This piece joins a hand pipette's tip cone to its frame. Stations are in mm toward the tip, from the end of the frame's nose.

The nose carries an M10 x 0.75 thread from -7.7 to 0. The cone's M6 x 0.75 spigot begins at 36 and ends in a 7.6 mm shoulder at 45.

A return spring, 13.4 mm inside and 14.8 outside, bears at 4; a seal spring, 2.0 and 2.6, at 35.5. A 5 mm piston hub comes down to 15.2, its 1 mm piston right through.

Inside the return spring, the pusher comes down to -8.2. The sliding collar outside has a 16.5 mm bore at 5.5, 12.8 at 22, 9.1 at 30.5 and 7.89 at 45.

Tips go on and come off with 15 N. The piece unscrews by hand and meets sample vapour and 121 °C steam for 20 minutes. We need 5,000 a year.

Space is tightest at the cone's shoulder: the M6 thread and the collar's bore leave 0.94 mm a side. The wall takes 0.8 mm, and 0.14 mm stays free for sliding. Fitting a tip puts 15 N / 17.1 mm² = 0.9 MPa there, little for PVDF, which also stands the steam and vapour.

At 5,000 a year it is injection moulded, with an unscrewing core from each end. Six ribs stop it turning with the cores and later give the fingers a grip. Behind the M10 thread the bore drops to 8 mm, under the thread's crests, so the core can leave; the step seats the nose.

A 15.2 mm flange carries the return spring, and the skirt above centres it. Below the flange the bore tapers with the outside, and the hub has at least 0.3 mm a side. A funnel leads the piston into a 1.5 mm hole, small enough to leave the seal spring its seat.

The part in FreeCAD (millimetres):

```python
"""Cone holder. Its ribs are for the fingers, and hold it in the mould while the cores unscrew.

Stations here are 160 mm more than the brief's: the frame's nose ends at NOSE_X.
z = 0 is the open end of the M10 thread, at -7.7 in the brief, and z runs toward the tip."""

import math

import FreeCAD as App
import Part
from FreeCAD import Vector

RIB_T = 1.4
NOSE_X = 160
NOSE_D = 10
EJECTION = 4
OVERRUN = 0.5
SLEEVE_X = 147.3
SEAT_R = 7.6
HOLDER_X = SLEEVE_X + EJECTION + 2 * OVERRUN
SEAT_X = 164
CONE_X = 195.5
CONE_THREAD = 6
SHOULDER_X = 205
SHOULDER_D = 7.6


def turned(profile, start=0):
    """Revolves (radius, station) points about z, with z = 0 at the station start."""
    points = [Vector(r, 0, x - start) for r, x in profile]
    section = Part.Face(Part.makePolygon(points + points[:1]))
    return section.revolve(Vector(0, 0, 0), Vector(0, 0, 1), 360)


def rectangle(x, length, width, z):
    """Rectangular wire centred at (x, 0, z)."""
    a, b = length / 2, width / 2
    return Part.makePolygon([Vector(x - a, -b, z), Vector(x + a, -b, z), Vector(x + a, b, z),
                             Vector(x - a, b, z), Vector(x - a, -b, z)])


under = SEAT_X + 1.8
body = turned([(NOSE_D / 2, HOLDER_X), (6.2, HOLDER_X), (6.35, SEAT_X), (SEAT_R, SEAT_X), (SEAT_R, under), (5, under), (SHOULDER_D / 2, SHOULDER_X), (CONE_THREAD / 2, SHOULDER_X),
               (CONE_THREAD / 2, CONE_X), (0.75, CONE_X), (0.75, CONE_X - 1.2), (2.2, CONE_X - 3), (3.2, SEAT_X), (4, NOSE_X), (NOSE_D / 2, NOSE_X)], HOLDER_X)

rib_z = under - HOLDER_X
rib_h = 12
draft = rib_h * math.tan(math.radians(0.5))
rib = Part.makeLoft([rectangle(5.3, 2.2, RIB_T, rib_z),
                     rectangle(5.3, 2.2 - 2 * draft, RIB_T - 2 * draft, rib_z + rib_h)], True, True)
ribs = [rib.rotated(Vector(0, 0, 0), Vector(0, 0, 1), 60 * i) for i in range(6)]

result = body.multiFuse(ribs).removeSplitter()
Part.show(result)
```
